Four M8 tie rods hold an air cylinder together, and at the top each needs a fastener that stays wholly inside the aluminium end cap. Each sits in a bore 14 mm wide and 17.5 mm deep; from the bore's floor, which has an 8.5 mm hole, the threaded rod stands up 10.8 mm. It is tightened from above to 10 N m, a pull of 6.3 kN, and the air adds at most 1.0 kN; the valve stands in the wet, and 3,200 pieces are needed a year.

A standard M8 nut is 15 mm across its corners and does not enter the 14 mm bore, and no spanner would fit round it. So this is a round nut, 13 mm in diameter, driven from inside by an 8 mm hexagon key.

It is 17 mm long and ends 0.5 mm below the cap's face. The lower 11.5 mm is threaded, which takes in all of the rod's 10.8 mm. The upper 5.5 mm is the socket, so the rod's end stays clear of the key. At 8.1 mm across flats the socket is wider than the thread, and a tap can pass through it.

The foot presses on aluminium. Inside its 0.5 mm chamfer and outside the 8.5 mm hole it has 56 mm², so 7.3 kN gives 130 N/mm², about half of what a hard aluminium alloy bears before it yields.

Free-cutting steel suits turning from bar in these numbers, with the socket broached afterwards. Zinc plating protects it from the wet.

The model, in CadQuery:

```python
"""Sleeve nut."""

import math

import cadquery as cq

SLEEVE_D = 13
SLEEVE_L = 17
SLEEVE_KEY = 8
SLEEVE_SOCKET = 5.5
SLEEVE_CHAMFER = 0.5

socket = (
    cq.Workplane("XY", origin=(0, 0, SLEEVE_L))
    .polygon(6, (SLEEVE_KEY + 0.1) / math.cos(math.pi / 6))
    .extrude(-SLEEVE_SOCKET)
)

result = (
    cq.Workplane("XY")
    .circle(SLEEVE_D / 2)
    .extrude(SLEEVE_L)
    .edges("%CIRCLE")
    .chamfer(SLEEVE_CHAMFER)
    .faces(">Z")
    .workplane(origin=(0, 0, SLEEVE_L))
    .hole(8)
    .cut(socket)
)
```
